A rod that trips a small lid has to hang below an aluminium beam, and this part holds it. We make 10 a year.

The beam is 80 mm wide, with two T-slots in its underside, 20 mm to either side of its middle; M6 nuts slide in them. The rod, 6 mm across and 75 mm long, is tapped M3 in one end. It lies level, square to the beam's length, and points away from the beam. Its axis is 118 mm under the beam, and its tapped end starts in line with the beam's side face.

The lid pushes it along the beam with about 12 N, 60 mm from the tapped end. The place along the beam is set once on the finished machine. It is damp there, and a cup of picked leaves passes close by, so keep the low end narrow.

The rod needs an upright face level with the beam's side, and the beam offers only its underside. One bend connects the two. I laser-cut the part from 3 mm S235, fold it and zinc plate it against the damp.

The foot has two 6.6 mm holes, 40 mm apart, one under each slot. Two screws stop it from turning, and the slots let it slide until the lid opens at the right place. The leg's outer face is flush with the beam's side, so the rod begins there. A 3.4 mm hole takes its M3 screw.

The leg is 40 mm wide at the top and tapers to 20 mm, which leaves room for the cup. The push twists it by 12 x 60 = 720 N mm. At the narrow end that gives about 3 x 720 / (20 x 3²) = 12 MPa, so 3 mm is ample and the rod stays in place.

The part in FreeCAD (millimetres):

```python
"""Striker bracket. Its foot lies on XY, under the middle of the beam, whose underside is at z = 3, so the rod's axis is at z = -115; its leg hangs flush with the beam's side face, at y = 40."""

import FreeCAD as App
import Part
from FreeCAD import Vector

X = Vector(1, 0, 0)
Y = Vector(0, 1, 0)
Z = Vector(0, 0, 1)
CLEAR = {3: 3.4, 4: 4.5, 5: 5.5, 6: 6.6, 8: 9, 10: 11, 12: 13.5}  # ISO 273 medium

SIDE_TOP = 1050
DECK_T = 20
DECK_TOP = SIDE_TOP + DECK_T
XBEAM_W = 80
SLOT_OFFSET = 20
STRIKER = (587, 952)
STRIKER_BRACKET = (40, 3)


def boss(d, length, points, way=Z):
    """Cylinders that start at the points and run along way."""
    return [Part.makeCylinder(d / 2, length, p, way) for p in points]


def outline(points):
    """A face within a closed polygon."""
    return Part.Face(Part.makePolygon([*points, points[0]]))


wide, t = STRIKER_BRACKET
bend, drop = XBEAM_W / 2 - 2 * t, DECK_TOP - t - STRIKER[1]

foot = Part.makeBox(wide, bend + SLOT_OFFSET + 10, t, Vector(-wide / 2, -SLOT_OFFSET - 10, 0))

# A bend in sheet, with an inner radius of t
section = outline([
    Vector(-wide / 2, bend, 0),
    Vector(wide / 2, bend, 0),
    Vector(wide / 2, bend, t),
    Vector(-wide / 2, bend, t),
])
fold = section.revolve(Vector(0, bend, -t), -X, 90)

# The leg starts where the bend ends, at z = -t
leg = outline([
    Vector(x, bend + t, -t - down)
    for x, down in [
        (-wide / 2, 0), (wide / 2, 0), (wide / 2, 20),
        (10, drop + 6), (-10, drop + 6), (-wide / 2, 20),
    ]
]).extrude(Y * t)
corners = [e for e in leg.Edges if abs(e.Length - t) < 1e-3 and e.CenterOfMass.z < -drop]
leg = leg.makeFillet(5, corners)

bracket = foot.multiFuse([fold, leg]).removeSplitter()
holes = boss(CLEAR[6], t, [Vector(0, -SLOT_OFFSET, 0), Vector(0, SLOT_OFFSET, 0)])
holes += boss(CLEAR[3], t, [Vector(0, XBEAM_W / 2, -drop)], -Y)
bracket = bracket.cut(holes)

result = bracket
Part.show(result)
```
